Nose and tail of a flooded underwater vehicle are thin shells. Each is bolted to the middle through a ring bonded into its open end, and one ring design serves both. Datum: the ring's axis.

- Shell bore: 165 mm radius.
- Six M6 screws come from the neighbouring ring, at 153.5 mm radius, 60° apart, the first level with the axis.
- At the tail, four rails 20 mm wide end 10 mm inside the ring. Their inner faces lie 154 mm from the axis, at 45° to upright.
- A drive unit 208 mm across passes through.
- At the tail the ring also carries two zinc anodes, 34 mm across, on M5 screws, and foam covers its upper 220°. In the nose a slimmer fitting with an M5 stud takes the place of one anode.
- Load: a tail full of water, 600 N acting 0.4 m beyond the ring.
- Sea water; six a year.

All the features lie in one plane, so the ring is laser-cut from 12 mm 6061 plate, its M6 threads are tapped in a jig, and it is anodised. Twelve millimetres also covers the 10 mm of rail.

Its outer radius is 164.8 mm, which leaves 0.2 mm for glue. With a bore of 142 mm radius, the screws sit near the middle of the rim, with over 8 mm of metal on each side of the thread. The hanging tail loads the worst screw with 2 × 240/(6 × 0.1535) = 521 N, or 26 MPa in an M6.

Four notches, 20.4 mm wide and cut in to 153.5 mm, take the rail ends. Floors at 154 mm would have no clearance under the rails' inner faces, also at 154 mm, and the ring could bind there. The deeper cut leaves 0.5 mm.

Two lugs reach inward, 30° below horizontal, just under the foam's ends. Their threads lie at 122 mm radius: a 34 mm anode then reaches in to 105 mm and lets the drive unit past with 1 mm to spare. These two M5 threads are tapped after anodising, because its film insulates and the zinc protects the ring only through bare metal.

The part in OpenSCAD (millimetres):

```openscad
// Joint ring, with its axis on z and y up. Its lugs carry two anodes, or in the nose one anode and the fitting with an M5 stud.

$fn = 96;

PLATE = 12;
RING_R = 164.8;
RING_BORE_R = 142;
RING_SCREW_R = 153.5;
LUG_R = 122;
LUG_W = 26;
LUG_ANGLES = [210, 330];
RAIL_R = 154;
RAIL_W = 20;
RAIL_T = 10;
RAIL_ANGLES = [45, 135, 225, 315];

eps = 0.5;

// A through hole for each angle, at radius r.
module drill(d, r, angles) {
    for (a = angles)
        rotate(a)
            translate([r, 0, -eps])
                cylinder(d = d, h = PLATE + 2 * eps);
}

// A frame with a notch for each rail.
module ring_outline(outer, inner) {
    difference() {
        circle(outer, $fn = 360);
        circle(inner, $fn = 360);
        for (a = RAIL_ANGLES)
            rotate(a)
                translate([RAIL_R - 0.5, -(RAIL_W + 0.4) / 2])  // the floors clear the rails' inner faces
                    square([2 * RAIL_T, RAIL_W + 0.4]);
    }
}

module joint_ring_outline() {
    ring_outline(RING_R, RING_BORE_R);
    for (a = LUG_ANGLES)
        rotate(a)
            hull()
                for (r = [LUG_R, RING_BORE_R])
                    translate([r, 0])
                        circle(d = LUG_W);
}

difference() {
    linear_extrude(PLATE)
        joint_ring_outline();
    drill(6, RING_SCREW_R, [0 : 60 : 300]);  // M6
    drill(5, LUG_R, LUG_ANGLES);  // M5
}
```
